So that a pilot can read a toy quadcopter's heading from the ground, each arm shines downward through a window, a round-ended slot of 24 × 5 mm in a floor 0.9 mm thick, and this part fills the window and carries the light strip. Measured from the floor's inner face at the middle of the slot, the strip is a board of 30 × 5 × 0.8 mm with 1.5 mm holes 13 mm to either side and low LEDs on its underside, within 21 × 2.5 mm and under 1.5 mm high; a drop of silicone at each hole keeps it down. When the body is closed, two fingers 2 mm across come down over those holes and stop 5.6 mm up; the yearly need is 400,000.

The part must be clear and cheap, and it carries almost no load, which suits moulded polystyrene.

Its body is 23.7 × 4.7 mm, 0.15 mm smaller than the window on every side, and stands 0.8 mm out below with a rounded edge. A flange of 30 × 7 mm rests on the floor and keeps it from falling through.

The inside is hollow to a depth of 1.7 mm, 22.5 mm long and 3.5 mm wide, so that the LEDs can hang inside while their board lies flat on the flange. The window that remains is 0.9 mm thick. Side walls as thick as that would leave a hollow of 21.9 × 2.9 mm, and the corners of a 21 × 2.5 mm field of LEDs would run 0.15 mm into its round ends. So the side walls are 0.6 mm thick, and the hollow clears those corners by 0.15 mm.

Two pegs, 1.2 mm across at the tip, pass through the board's holes and locate it. They end 5.6 mm up, just where the fingers stop, so closing the body holds the lens down without screws. With draft they are under 1.4 mm at the root and still clear the 1.5 mm holes.

The model, in CadQuery:

```python
"""Light lens."""

import math
import cadquery as cq

WALL = 0.9
DRAFT = 1
PLAY = 0.15  # a side, between mouldings
KEEL = 6.5  # from the arm's underside up to the fingers' ends
LENS = (24, 5)
LENS_FLANGE = (30, 7)
LENS_PROUD = 0.8
LENS_WALL = 0.6  # round the hollow, whose ends clear the corners of the LED field
STRIP_PEG_X = 13
STRIP_PEG_D = 1.2


def tan(degrees):
    return math.tan(math.radians(degrees))


def post(d, tip, root):
    """A drafted boss: d across at the height tip, growing down toward root."""
    height = tip - root
    return cq.Workplane("XY").circle(d / 2 + height * tan(DRAFT)).extrude(height, taper=DRAFT).translate((0, 0, root))


lens = (
    cq.Workplane("XY")
    .slot2D(LENS[0] - 2 * PLAY, LENS[1] - 2 * PLAY)
    .extrude(-WALL - LENS_PROUD)
    .faces("<Z")
    .edges()
    .fillet(LENS_PROUD)
)
lens = lens.union(cq.Workplane("XY").slot2D(*LENS_FLANGE).extrude(WALL))
hollow = (
    cq.Workplane("XY")
    .workplane(offset=WALL)
    .slot2D(LENS[0] - 2 * PLAY - 2 * LENS_WALL, LENS[1] - 2 * PLAY - 2 * LENS_WALL)
    .extrude(-WALL - LENS_PROUD)
)
lens = lens.cut(hollow)
for x in (-STRIP_PEG_X, STRIP_PEG_X):  # these pegs locate the light board, and reach up to the fingers
    lens = lens.union(post(STRIP_PEG_D, KEEL - WALL, WALL).translate((x, 0, 0)))

result = lens
```
